When a robot's nose lifts, the toe of its suspension arm swings down and must land on a rubber buffer. This part hangs under the chassis plate and holds that buffer below the toe. 400 a year.

Datum: the buffer's vertical axis, on the plate's underside; x outboard.
- Plate: tapped M5 at x = -51 and x = +73.
- Buffer: 20 mm across, 15 mm high, standing on an M6 stud 10 mm long; its foot is 79 mm below the plate.
- Toe: 10 mm wide, centred on the axis; it passes through fore and aft, and swings between plate and buffer.
- Load: 300 N down on the buffer, now and then.
- Nothing lower than 90 mm below the plate.
- Floor dirt and mop water. It comes off from below for service.

The toe has to pass through, so the part is a U of sheet steel with two flanges turned out to the M5 holes. Laser cutting and four bends make it from one strip of 3 mm DC01, 36 mm wide, with no joints.

The floor of the U lies 79 to 82 mm below the plate, which puts the buffer at its height and leaves 8 mm to the limit; the stud's end takes 7 of them. The legs' inner faces stand 31 mm inboard and 53 mm outboard of the buffer, well clear of the toe.

The floor spans 87 mm. Reckoned with hinged corners, 300 N gives 6.1 N·m at the buffer's hole, where 30 x 3 mm of steel remains: 136 MPa, just under DC01's lowest yield of about 140. The bent corners are stiff and lower that.

The buffer's stud screws into a thread in the floor. Tumbling takes off the burrs before zinc plating.

The model, in build123d:

```python
"""Stirrup. The brief's datum, the buffer's axis on the plate's underside, lies at (122, 0, 120); x points outboard and z up."""

from build123d import *

CLEAR = {3: 3.4, 4: 4.5, 5: 5.5, 6: 6.6, 8: 9}  # ISO 273 medium
BASE_Z = 120
DRIVE_X = 186
AXLE_FLAT_END = -69
ROCKER_X = DRIVE_X + AXLE_FLAT_END
ROCKER_T = 10
BUFFER_X = ROCKER_X + ROCKER_T / 2
STIRRUP_XS, STIRRUP_Z, STIRRUP_W, STIRRUP_T, STIRRUP_FLANGE = (88, 178), 38, 36, 3, 26
STIRRUP_SCREWS = [(STIRRUP_XS[0] - 17, 0), (STIRRUP_XS[1] + 17, 0)]


def outline(points):
    """A polygon through (x, y) or (x, y, corner radius)."""
    with BuildSketch() as shape:
        with BuildLine():
            Polyline(*[p[:2] for p in points], close=True)
        make_face()
        for x, y, radius in (p for p in points if len(p) > 2 and p[2]):
            fillet(shape.vertices().sort_by_distance((x, y, 0))[0], radius)
    return shape.sketch


def folded(path, t, radius=None):
    """The section of a sheet folded at right angles; its middle runs along path."""
    radius, corners = radius or t, [Vector(p) for p in path]
    ways = [(b - a).normalized() for a, b in zip(corners, corners[1:])]
    edges = {1: [], -1: []}
    for corner, before, after in zip(corners, [ways[0], *ways], [*ways, ways[-1]]):
        turn = round(before.cross(after).Z)
        left = Vector(0, 0, 1).cross(before + after if turn else before) * t / 2
        for side, edge in edges.items():
            spot = corner + left * side
            edge.append((spot.X, spot.Y, abs(turn) * (radius if turn == side else radius + t)))
    return outline(edges[-1] + edges[1][::-1])


(inner, outer), half = STIRRUP_XS, STIRRUP_T / 2
top, low = BASE_Z - half, STIRRUP_Z + half
path = [(inner - STIRRUP_FLANGE, top), (inner + half, top), (inner + half, low), (outer - half, low), (outer - half, top), (outer + STIRRUP_FLANGE, top)]
with BuildPart() as stirrup:
    extrude(Plane.XZ * folded(path, STIRRUP_T), STIRRUP_W / 2, both=True)
    for d, spots in ((CLEAR[5], STIRRUP_SCREWS), (6, [(BUFFER_X, 0)])):
        with Locations(*spots):
            Hole(d / 2)

result = stirrup.part
```
